Two Peltier modules heat and cool a shaking tube block, and this part exchanges their heat with room air. Datum: z = 0 on the carrier's flat top, x = y = 0 midway between the modules.

- Carrier: M4 threads at (±62, ±35). Screw heads 8 mm across stand 2.1 mm above it at (±43.3, 25) and (0, −50).
- Modules: 40×40 mm at x = ±22.5, on a flat face at z = 32. Their M3 clamp screws rise from below at (±22.5, ±25), in insulating bushes 4.9 mm across with a 7 mm flange.
- The same face needs M3 threads at (±52.5, ±34.5), (52.5, ±20) and (−52.4, −3).
- A fan draws 6 L/s along y into a fixed duct, 109 mm wide, at y = 44.5. The sink circles at 1.5 mm radius and must stay 1 mm away.
- Aim for 0.4 K/W or less. Keep it light, as it is shaken at 37 m/s².
- 2,000 a year.

Air flows straight through along y, so the section can be the same from end to end. That makes it an extrusion in 6063 aluminium, sawn to 84 mm. This length leaves 2.5 mm to the duct, or 1 mm at the closest point of the orbit. Only the face under the modules is skimmed flat.

A 7 mm base spreads the heat and holds the M3 threads. Below it hang 21 fins at 4.5 mm pitch, up to 24 mm deep and tapering from 1.6 to 1.3 mm. They offer about 0.08 m². I estimate 0.35 K/W, still to be tested.

The fins at x = ±22.5 are left out. The 7.4 mm channels admit the bushes' 7 mm flanges. Four fins stop at z = 4, which clears the carrier's screw heads by 1.9 mm.

Side walls 109 mm apart match the duct and keep the air between the fins. They end in feet, 10 mm wide and 4 mm thick, for the M4 screws. The sink weighs about 0.39 kg, which adds 0.39 × 37 = 14 N of shaking force.

The part in FreeCAD (millimetres):

```python
"""Heat sink."""

from math import cos, radians, sin

import FreeCAD as App
import Part
from FreeCAD import Vector


def four(x, y):
    return [(i * x, j * y) for j in (-1, 1) for i in (-1, 1)]


IDLERS = [(50 * cos(radians(a)), 50 * sin(radians(a))) for a in (30, 150, 270)]
SINK_W, SINK_L, SINK_H, SINK_BASE, SINK_WALL, SINK_FOOT = 114, 84, 32, 7, 2.5, (10, 4)
FIN_PITCH, FIN_ROOT, FIN_TIP, FIN_GAP, SINK_SCREWS = 4.5, 1.6, 1.3, 1, four(62, 35)
GUARD_AT = (-52.4, -3)
PELTIER_X = 22.5
CLAMPS = four(PELTIER_X, 25)
BUSH_HOLE = 5
FRAME = (116, 80)
FRAME_R = 5.5
FRAME_SCREWS = four(FRAME[0] / 2 - FRAME_R, FRAME[1] / 2 - FRAME_R)
HALL_SCREWS = [(52.5, -20), (52.5, 20)]
CLEAR = {3: 3.4, 4: 4.5, 6: 6.6}


def pegs(places, d, z0, z1):
    """Round pegs from z0 to z1."""
    return [Part.makeCylinder(d / 2, z1 - z0, Vector(x, y, z0)) for x, y in places]


def sink_profile():
    """The extrusion's outline in x and z. The fins under the clamp screws are left out, and those over the carrier's screw heads are short."""
    root, (toe, sole), x = SINK_H - SINK_BASE, SINK_FOOT, SINK_W / 2
    fins = []
    for fin in (FIN_PITCH * i for i in range(-11, 12)):
        tip = sole if abs(abs(fin) - IDLERS[0][0]) < 5 else FIN_GAP
        if abs(fin) != PELTIER_X:
            fins += [(fin - FIN_ROOT / 2, root), (fin - FIN_TIP / 2, tip), (fin + FIN_TIP / 2, tip), (fin + FIN_ROOT / 2, root)]
    side = [(x - SINK_WALL, root), (x - SINK_WALL, 0), (x + toe, 0), (x + toe, sole), (x, sole), (x, SINK_H)]
    return fins + side + [(-u, v) for u, v in reversed(side)]


points = [Vector(x, -SINK_L / 2, z) for x, z in sink_profile()]
outline = Part.makePolygon(points + points[:1])
sink = Part.Face(outline).extrude(Vector(0, SINK_L, 0))

holes = pegs(CLAMPS, BUSH_HOLE, SINK_H - SINK_BASE, SINK_H)
holes += pegs([*FRAME_SCREWS, *HALL_SCREWS, GUARD_AT], 3, SINK_H - SINK_BASE, SINK_H)
holes += pegs(SINK_SCREWS, CLEAR[4], 0, SINK_FOOT[1])

result = sink.cut(holes)
Part.show(result)
```
